Closes a robot elbow's dry belt chamber and positions the motor beside a hollow shaft. Origin: shaft axis; (across, up) in mm, angles from across toward up.

- Rim 11 wide: R108 round origin, R60 round motor axis (-101, -58.3), notched at (-109, 2).
- M5 threads: R102.5 at -48, 0, 55, 110 and 160°; one at (-30, -106); R54.5 round the motor axis at 115, 190 and 270°.
- Ø4 dowels: R102.5 at -25 and 135°, spacing scatter ±0.06.
- Motor adapter: seats 10 outside the joint, boss Ø87. It slides 7.5 toward the shaft and 1.5 away. Its fourth M5 screw, at -30° on R54.5, has no housing behind it.
- Bearing 58 outside, 7 wide, on the origin, flush with the adapter's seat; under 50 N.
- Cable bracket: M5 at (0, -38) and (0, -48).
- The belt is fitted and gauged with this part in place.
- Belt pull 105 N. 400 a year.

The adapter's seat lies 10 mm outside the joint, so a flat 10 mm plate sets it directly. I mill it from 6061-T6: bearing seat, motor opening and dowel holes then come from one set-up, with no pattern to pay for.

The outline follows the housing rim. The bearing seat is Ø57.99 for a light press and 7 mm deep, with a 3 mm shoulder behind it. The motor opening is Ø96, shifted 3 mm toward the shaft. Round an 87 mm boss that gives 4.5 + 3 = 7.5 mm of slide one way and 1.5 mm the other.

Two tight dowel holes could bind with ±0.06 mm of scatter, so one is a round hole and the other a slot along the line between them. A Ø50 window at (-59, 22) lies over the belt's upper span for fitting and gauging; a 57 mm recess takes its snap plug. The adapter's fourth screw and the bracket get M5 threads in the plate.

The model, in build123d:

```python
"""Gear cover. Across is y and up is z. The shaft's axis lies at y = 0, z = 195; the joint is at x = -92, and the adapter's seat at x = -82."""

import math
from typing import NamedTuple
from build123d import *

X, Y, Z = Vector(1, 0, 0), Vector(0, 1, 0), Vector(0, 0, 1)
CUT = Mode.SUBTRACT


class Round(NamedTuple):
    """A circle that an outline wraps."""
    x: float
    y: float
    r: float


class Holes(NamedTuple):
    """Like holes. The points are the mouths, or the seats of the heads; way points out of the metal."""
    points: list
    way: Vector
    d: float
    depth: float
    pitch: float = 0  # tapped if given
    sink: tuple = ()  # counterbore or spot face: diameter, height
    through: bool = True
    lie: Vector | None = None  # dowel slots along this, if given


class Bore(NamedTuple):
    """A stepped seat with a lead-in. Steps are (diameter, depth from the mouth)."""
    at: tuple
    way: Vector
    steps: list


class Belt(NamedTuple):
    pitch: float
    teeth: tuple  # driven pulley, motor pulley
    span: float


def facing(at, way, across=None):
    return Plane(origin=at, x_dir=across or (Y if abs(way.X) > 0.99 else X), z_dir=way)


def on(at, way, across=None):
    return facing(at, way, across).location


def ring(at, way, pcd, count, start=None):
    """Points on a bolt circle; they straddle the centre line unless a start angle is given."""
    turns = [math.radians((180 / count if start is None else start) + 360 * k / count) for k in range(count)]
    return [facing(at, way).from_local_coords((pcd / 2 * math.cos(a), pcd / 2 * math.sin(a))) for a in turns]


def tapped(points, way, m, depth, through=False, sink=(), pitch=0):
    return Holes([Vector(p) for p in points], way, m, depth, pitch or PITCH[m], sink, through)


def clear(points, way, m, depth, sunk=0):
    return Holes([Vector(p) for p in points], way, CLEARANCE[m], depth, 0, (HEAD[m] + 1, sunk) if sunk else ())


def slotted(pair):
    """The holes for a pair of dowels, as slots along the line between them."""
    return pair._replace(d=pair.d + FIT, lie=(pair.points[1] - pair.points[0]).normalized())


def hole_and_slot(pair):
    """Where there is no pilot, the first dowel places a piece and the second clocks it."""
    return pair._replace(points=pair.points[:1]), slotted(pair)._replace(points=pair.points[1:])


PITCH = {2.5: 0.45, 3: 0.5, 4: 0.7, 5: 0.8, 6: 1, 8: 1.25, 10: 1.5, 12: 1.75}
CLEARANCE = {2.5: 2.9, 3: 3.4, 4: 4.5, 5: 5.5, 6: 6.6, 8: 9, 10: 11, 12: 13}
HEAD = {2.5: 4.5, 3: 5.5, 4: 7, 5: 8.5, 6: 10, 8: 13, 10: 16}
LEAD_IN = 0.5
FIT = 0.03
PRESS = 0.01
SHOULDER_X, SHOULDER_Z = -150, 425
ARM = 550
ELBOW_RISE = 195
J2_POSE = 22
J3_POSE = -27
FLOOR = Location()
LOWER = Pos(SHOULDER_X, 0, SHOULDER_Z) * Rot(0, J2_POSE, 0)
ELBOW = LOWER * Pos(0, 0, ARM) * Rot(0, J3_POSE, 0)
DOWEL_TRAVEL = 1  # of a dowel in its slot, to take up the scatter in spacing
LINER_BEARING = (45, 58, 7)
J4_STAGE = Belt(5, (48, 30), 116.6)
J4_SLOPE = 30
WELL_Z = 223
CASE_R = 108
BULGE_R = 60
CASE_BACK = -92
CASE_WALL = 11
GEAR_COVER = 10
J4_Y, J4_Z = -J4_STAGE.span * math.cos(math.radians(J4_SLOPE)), ELBOW_RISE - J4_STAGE.span * math.sin(math.radians(J4_SLOPE))
GEAR_CASE = [Round(0, ELBOW_RISE, CASE_R), (-109, 197, 8), Round(J4_Y, J4_Z, BULGE_R)]
J4_MOTOR_AT, BELT_SLIDE = Vector(CASE_BACK + GEAR_COVER, J4_Y, J4_Z), Y.rotate(Axis.X, J4_SLOPE)
J4_MOTOR_BORE = Bore(J4_MOTOR_AT + BELT_SLIDE * 3, X, [(96, GEAR_COVER)])  # the adapter slides 7.5 toward the wheel, so that the belt passes the pulley's flange
BELT_WINDOW = Bore((CASE_BACK + GEAR_COVER, -59, 217), X, [(57, 2), (50, GEAR_COVER)])  # over the belt's span, to lead it on and to gauge its tension
LINER_BORE = Bore((CASE_BACK + GEAR_COVER, 0, ELBOW_RISE), X, [(LINER_BEARING[1] - PRESS, LINER_BEARING[2]), (54, GEAR_COVER)])
ADAPTER_PCD = 2 * BULGE_R - CASE_WALL
ADAPTER_TURNS = (-30, 115, 190, 270)
ADAPTER_THREAD = tapped(ring(J4_MOTOR_AT, X, ADAPTER_PCD, 1, ADAPTER_TURNS[0]), X, 5, GEAR_COVER, True)
GEAR_COVER_HOLES = clear([ring((CASE_BACK + GEAR_COVER, 0, ELBOW_RISE), X, 2 * CASE_R - CASE_WALL, 1, a)[0] for a in (-48, 0, 55, 110, 160)] + [(CASE_BACK + GEAR_COVER, -30, 89)]
                         + [ring(J4_MOTOR_AT, X, ADAPTER_PCD, 1, a)[0] for a in ADAPTER_TURNS[1:]], X, 5, GEAR_COVER)
COVER_DOWELS = Holes([ring(LINER_BORE.at, X, 2 * CASE_R - CASE_WALL, 1, a)[0] for a in (-25, 135)], X, 4, GEAR_COVER)
COVER_DOWEL_HOLE, COVER_DOWEL_SLOT = hole_and_slot(COVER_DOWELS)
BRACKET_SCREWS = (0, -10)
BRACKETS = {"well": (FLOOR, (0, -43, WELL_Z), Z, Y),
            "liner": (ELBOW, (CASE_BACK + GEAR_COVER, 0, ELBOW_RISE - 38), X, Z)}
BRACKET_THREADS = {name: tapped([Vector(at) + leg * x for x in BRACKET_SCREWS], way, 5, 10, name == "liner") for name, (_, at, way, leg) in BRACKETS.items()}


def end(x):
    """Sketch in y and z; it looks toward +x."""
    return Plane.YZ.offset(x)


def outline(corners, inset=0):
    """A face through corners (x, y) or (x, y, radius) and round Rounds, drawn in by inset."""
    if sum(a[0] * b[1] - a[1] * b[0] for a, b in zip(corners, [*corners[1:], corners[0]])) < 0:
        corners = corners[::-1]
    wrap = [c.r if isinstance(c, Round) else 0 for c in corners]
    spots, ways, turns = [Vector(*c[:2]) for c in corners], [], []
    for k in range(len(corners)):
        run = spots[k] - spots[k - 1]
        ways.append(run.normalized().rotate(Axis.Z, math.degrees(math.asin((wrap[k - 1] - wrap[k]) / run.length))))
    for corner, spot, r, a, b in zip(corners, spots, wrap, ways, [*ways[1:], ways[0]]):
        if r:
            turns.append((spot + a.cross(Z) * (r - inset), a, spot + b.cross(Z) * (r - inset)))
            continue
        angle = math.atan2(a.cross(b).Z, a.dot(b))
        spot -= (a + b).cross(Z) * inset / (1 + a.dot(b))
        reach = max(corner[2] - inset * math.copysign(1, angle), min(corner[2], 3)) * math.tan(abs(angle) / 2) if len(corner) > 2 else 0
        turns.append((spot - a * reach, a, spot + b * reach))
    edges = []
    for k, (start, way, stop) in enumerate(turns):
        edges.append(Edge.make_line(turns[k - 1][2], start))
        if (stop - start).length > 1e-6:
            edges.append(Edge.make_tangent_arc(start, way, stop))
    return Face(Wire(edges))


def along(face, x0, x1, mode=Mode.ADD):
    extrude(end(x0) * face, x1 - x0, dir=X, mode=mode)


def spun(profile):
    return Solid.revolve(Plane.XZ * outline(profile), 360, Axis.Z)


def rod(d, at, way, length):
    return Solid.make_cylinder(d / 2, length, Plane(origin=at, z_dir=way))


def drill(*patterns):
    tools = []
    for h in patterns:
        for p in h.points:
            tools.append(rod(h.d, p + h.way * 0.3, -h.way, h.depth + 0.3))
            if h.pitch and not h.through:
                tools.append(rod(round(h.d - h.pitch + 0.01, 1), p, -h.way, h.depth + 2 * h.pitch))
            if h.sink:
                tools.append(rod(h.sink[0], p, h.way, h.sink[1]))
    add(tools, mode=CUT)


def dowel_slots(*patterns):
    for h in patterns:
        slot = outline([Round(i * DOWEL_TRAVEL / 2, 0, h.d / 2) for i in (-1, 1)])
        for p in h.points:
            extrude(facing(p, h.way, h.lie) * slot, h.depth, dir=-h.way, mode=CUT)


def bore(*seats):
    for seat in seats:
        mouth = seat.steps[0][0] / 2 + LEAD_IN
        profile, top = [(0, 0), (mouth, 0)], LEAD_IN
        for d, depth in seat.steps:
            profile, top = [*profile, (d / 2, -top), (d / 2, -depth)], depth
        add(on(seat.at, seat.way) * spun([*profile, (0, -top)]), mode=CUT)


with BuildPart() as cover:
    along(outline(GEAR_CASE), CASE_BACK, CASE_BACK + GEAR_COVER)
    bore(J4_MOTOR_BORE, LINER_BORE, BELT_WINDOW)
    drill(GEAR_COVER_HOLES, ADAPTER_THREAD, BRACKET_THREADS["liner"], COVER_DOWEL_HOLE)
    dowel_slots(COVER_DOWEL_SLOT)

result = cover.part
```
